The wave generator's cam bends a thin ball bearing into an oval, and through it the toothed cup of a strain wave gear. z = 0 is the bearing's motor-side face, with z towards the output.

The bearing is 45.2 in bore and 9 wide, with an inner ring 1.7 thick. It must be lifted 0.3 at two opposite places and drawn in 0.3 between them, and sit as a light press fit of at least 0.01. It is pressed on from the motor side.

A coupling piece, 36 across, rests on the cam at z = 12 and drives it by two lugs on one diameter, 5.97 wide and 1.8 high. A 25 hub passes through with 0.3 of float each way. On the hub, a 35 x 1 washer bears on the cam at z = 2.5, with a 1.2 circlip behind it; neither may stand out past z = 0.

Peak torque is 4 N m at up to 5,500 rpm. Quantity: 3,000 a year, at a tight price.

Tempered 42CrMo4 bar needs no heat treatment after cutting, so the oval can be finish-milled and a grinding operation saved.

The oval is 45.83 by 44.63. Its mean of 45.23 is 0.03 over the bearing's bore, and the 0.6 difference from that mean on each axis gives the 0.3 lift and dip. Held to ±0.008 all round, the fit is still at least 0.014 tight. A 0.4 chamfer leads the bearing on.

A shoulder, 47.5 across and 1 thick, stops the bearing at z = 9. It stands 0.8 above the oval even at the long axis, against an inner ring of 1.7.

The 36 boss ends at z = 12, with a 6 mm slot, 2 deep, for the lugs. The 25.6 bore gives the float. A recess, 37 across and 2.5 deep, takes washer and circlip and leaves 0.3 to the back face.

CAD program (build123d, mm):

```python
"""Cam. z points to the output; the bearing's motor-side face, z = 0 in the brief, is at z = -16 here."""

from build123d import *

MODULE = 0.3
CUP_TEETH, RING_TEETH = 200, 202
WAVE = MODULE * (RING_TEETH - CUP_TEETH) / 2  # how far the cam lifts the cup in the balls' plane
WAVE_BORE, WAVE_W, WAVE_Z = 45.2, 9, -11.5  # flexible bearing 45.2 x 61.3 x 9, and its middle plane
CAM_BACK_Z = WAVE_Z - WAVE_W / 2
CAM_D, CAM_LEAD = WAVE_BORE + 0.03, 0.4  # mean size of the oval: a press fit that the bearing's C4 play allows
CAM_SHOULDER_D, CAM_SHOULDER_Z, CAM_BOSS_Z = 47.5, -6, -4
CAM_RECESS_D, CAM_RECESS_Z = 37, -13.5
HUB_D = 25
FLOAT_BORE = HUB_D + 0.6  # cam and slider float 0.3 each way on the hub
OLDHAM_D = 36
SLOT_W = 6
UP = (Align.CENTER, Align.CENTER, Align.MIN)


def C(size):
    """A chamfer on a corner of a section."""
    return "chamfer", size


def R(size):
    """A radius on a corner of a section."""
    return "radius", size


CAM_OUTSIDE = [(OLDHAM_D, CAM_BOSS_Z, C(0.3)), (OLDHAM_D, CAM_SHOULDER_Z, R(0.5)), (CAM_SHOULDER_D, CAM_SHOULDER_Z, C(0.2)), (CAM_SHOULDER_D, CAM_BACK_Z)]
CAM_INSIDE = [(FLOAT_BORE, CAM_BOSS_Z, C(0.3)), (FLOAT_BORE, CAM_RECESS_Z, C(0.3)), (CAM_RECESS_D, CAM_RECESS_Z, R(0.5)), (CAM_RECESS_D, CAM_BACK_Z, C(0.3))]


def section(outside, inside=()):
    """The half section of a turned piece, in the XZ plane."""
    corners = [*outside, *reversed(inside)]
    with BuildSketch(Plane.XZ) as sketch:
        Polygon(*[(d / 2, z) for d, z, *_ in corners], align=None)
        for d, z, *edge in reversed(corners):
            for kind, size in edge:
                corner = sketch.vertices().sort_by_distance((d / 2, z, 0))[0]
                chamfer(corner, size) if kind == "chamfer" else fillet(corner, size)
    return sketch.sketch


def oval(d):
    """The half axes that a circle of diameter d takes on the cam."""
    return d / 2 + WAVE, d / 2 - WAVE


blank = section(CAM_OUTSIDE, CAM_INSIDE)
with BuildPart() as cam:
    revolve(blank, Axis.Z)
    with BuildSketch(Plane.XY.offset(CAM_BACK_Z)):
        Circle(CAM_SHOULDER_D)
        Ellipse(*oval(CAM_D), mode=Mode.SUBTRACT)
    extrude(amount=WAVE_W, mode=Mode.SUBTRACT)
    chamfer(cam.faces().sort_by(Axis.Z)[0].outer_wire().edges(), CAM_LEAD)
    with Locations((0, 0, CAM_SHOULDER_Z)):
        Box(CAM_SHOULDER_D, SLOT_W, CAM_BOSS_Z - CAM_SHOULDER_Z, align=UP, mode=Mode.SUBTRACT)

result = cam.part
```
